- Carries one phase of an 800 V car motor from its winding, through the oil-filled gear room, to the inverter.
- Datum: inverter end z = 0; the rod runs straight along z.
- Phase bar at z = 0: a pack of soft copper leaves with an 8 mm hole, pressed on the rod's end by an M6 screw. It must come off for service.
- Bushing: insulating, bore 12.1 mm at its narrowest. An O-ring 9 x 2 mm at z = 52 mm keeps the gear oil out of the inverter.
- Winding: copper hairpin ends at z = 194 mm, joined permanently.
- Current: 240 A continuous, 590 A for 30 s.
- Surroundings: oil near 100 °C that may carry metal dust; dry air at the inverter end.
- Three a unit, 450,000 a year.

A straight bar is the shortest path, so the rod is 194 mm of drawn ETP copper, 12 mm across to fit the bushing. It is cut, grooved and tapped on a lathe.

**Current.** The full section carries 240/113 = 2.1 A/mm². The rod's thinnest section is the seal groove, 9 mm across: 240/63.6 = 3.8 A/mm², and 9.3 for the 30 s peak. The groove is only 2.8 mm wide, so its heat flows off into the thick copper on both sides. The weakest place is the face under the phase bar. Between the bar's 8 mm hole and the rod's chamfer, only a ring from 8 to 11 mm across touches, 44.8 mm²: 240/44.8 = 5.4 A/mm², and 13.2 for the peak. That joint relies on a tight screw and a clean face.

**Seal.** The O-ring lies in the rod, so it goes in with the rod and needs no groove inside the narrow bushing. The groove squeezes its 2 mm cord by about a fifth.

**Ends.** The inverter end has an M6 thread 12.5 mm deep and a 0.5 mm chamfer. The other end stays plain for welding to the hairpins.

**Coating.** Tin on the contact end keeps the joint from oxidising. Epoxy on the shank beyond the bushing insulates it from metal dust in the oil. Both follow the welding, whose heat would spoil them, so the rod itself is supplied bare.

The model, in CadQuery:

```python
"""Phase rod."""

import cadquery as cq

CORE_Z = 112
WELD_END = 30
ROD_D = 12
ROD_CHAMFER = 0.5
ROD_THREAD = 12.5
ROD_GROOVE = (9, 2.8)
ROD_SEAL_Z = -60
MODULE_HEIGHT = 17
COLD_PLATE = (146, 222, 8)
COLD_PLATE_Z = -87
BAR_Z = COLD_PLATE_Z - COLD_PLATE[2] - MODULE_HEIGHT

ROD_LENGTH = CORE_Z - WELD_END - BAR_Z
ROD_GROOVE_ENDS = [ROD_SEAL_Z - BAR_Z + side * ROD_GROOVE[1] / 2 for side in (-1, 1)]


def make_phase_rod():
    """Welded to a phase's ends; it passes the gear room and takes a phase bar's screw in its tip."""
    return (
        cq.Workplane("XY")
        .circle(ROD_D / 2)
        .extrude(ROD_GROOVE_ENDS[0])
        .faces(">Z")
        .workplane()
        .circle(ROD_GROOVE[0] / 2)
        .extrude(ROD_GROOVE[1])
        .faces(">Z")
        .workplane()
        .circle(ROD_D / 2)
        .extrude(ROD_LENGTH - ROD_GROOVE_ENDS[1])
        .faces("<Z")
        .edges()
        .chamfer(ROD_CHAMFER)
        .faces("<Z")
        .workplane()
        .hole(6, ROD_THREAD)
    )


result = make_phase_rod()
```
